The motor lead of a farm rover's wheel plugs into the end of its axle, on the outside of a steel fork leg. Stalks and stones would soon tear it off. We want a cover over it that one person can remove in the field. 200 a year.

Datum: the axle's centre on the leg's outer face; x up the leg, y across, z out.
- The axle nut is 38 mm in diameter and 7 mm high.
- The plug spans x = -12 to 18, is 24 mm wide, and ends at z = 37. Its lead leaves upwards.
- The lead, four 5 mm cables, turns back through the leg in a grommet centred at x = 38. The grommet's rim is 24 mm along x and 29 mm along y, with 4.5 mm corner radii.
- The leg is 80 mm wide and 10 mm thick, with two tapped M4 holes at (30, ±20.5). The slot that holds the axle is 26 mm wide and open down to the leg's end.

The connector is watertight by itself. The cover takes the knocks, in mud and rain.

The cover has to take blows for the plug, so I mill it from 6061-T6 bar and tumble it. The block is 76 x 50 x 42 mm, with 3 mm corner radii.

Inside are two overlapping pockets, both 39 mm deep, which clears the plug by 2 mm and leaves a 3 mm roof. A round one of 41 mm goes over the axle nut. A straight one, 31 mm wide, runs up over plug and grommet. One pocket wide enough for the nut would have cut into the screw holes; the narrower one leaves 2.7 mm of metal beside them. Its 7 mm corner radii let a stout cutter reach the bottom. Water runs out through the axle's slot, behind the block's lower wall, so I drill no drain.

The two screws run the full height of the block, through 4.5 mm holes. An M4 x 50 then has 8 mm of thread in the 10 mm leg, and its head stays outside, where a hex key reaches it. Two screws free the plug.

The part in build123d (millimetres):

```python
"""Plug box. The origin is the middle of the block on the leg's outer face, at x = 15 from the axle's centre; z points out."""

from functools import cache
from build123d import *

PLUG_BOX, PLUG_BOX_X = (76, 50, 42), 15
PLUG_SCREW_X = 30
PLUG_SCREWS = 41
CLEAR = {3: 3.4, 4: 4.5, 5: 5.5, 6: 6.6, 8: 9, 10: 10.5, 12: 13}
BOTH = (-1, 1)


def outline(*corners):
    """A face through (x, y) corners; (x, y, r) is rounded."""
    with BuildSketch() as face:
        Polygon(*[c[:2] for c in corners], align=None)
        for x, y, r in (c for c in corners if len(c) > 2 and c[2]):
            fillet(face.vertices().sort_by_distance((x, y, 0))[0], r)
    return face.sketch if face.sketch.faces()[0].normal_at().Z > 0 else Sketch([-face.sketch.faces()[0]])


def block(length, width, z0, z1, r=0, at=(0, 0), mode=Mode.ADD, on=Plane.XY):
    corners = [(at[0] + a * length / 2, at[1] + b * width / 2, r) for a, b in ((-1, -1), (1, -1), (1, 1), (-1, 1))]
    extrude(on.offset(z0) * outline(*corners), z1 - z0, mode=mode)


def grid(dx, dy, at=(0, 0)):
    return [(at[0] + a * dx / 2, at[1] + b * dy / 2) for a in (BOTH if dx else (0,)) for b in (BOTH if dy else (0,))]


def on_top(points, z):
    return [Pos(x, y, z) for x, y in points]


def beneath(points, z):
    return [Pos(x, y, z) * Rot(180, 0, 0) for x, y in points]


def drilled(places, d, depth, sink=0):
    """Holes that go down from each place; sink is the mouth of a 90 degree countersink."""
    with Locations(*places):
        Cylinder(d / 2, depth, align=(Align.CENTER, Align.CENTER, Align.MAX), mode=Mode.SUBTRACT)
        if sink:
            Cone(d / 2, sink / 2, (sink - d) / 2, align=(Align.CENTER, Align.CENTER, Align.MAX), mode=Mode.SUBTRACT)


PLUG_HOLES = grid(0, PLUG_SCREWS, (PLUG_SCREW_X, 0))
PLUG_DEEP, NUT_ROOM = PLUG_BOX[2] - 3, 41
PLUG_POCKET = (50, 31, 7, (26 - PLUG_BOX_X, 0))  # beside the round room of the axle's nut: length, width, corner, middle


@cache
def make_plug_box():
    with BuildPart() as box:
        block(*PLUG_BOX[:2], 0, PLUG_BOX[2], 3)
        block(*PLUG_POCKET[:2], 0, PLUG_DEEP, *PLUG_POCKET[2:], Mode.SUBTRACT)
        drilled(beneath([(-PLUG_BOX_X, 0)], 0), NUT_ROOM, PLUG_DEEP)
        drilled(on_top([(x - PLUG_BOX_X, y) for x, y in PLUG_HOLES], PLUG_BOX[2]), CLEAR[4], PLUG_BOX[2])
    return box.part


result = make_plug_box()
```
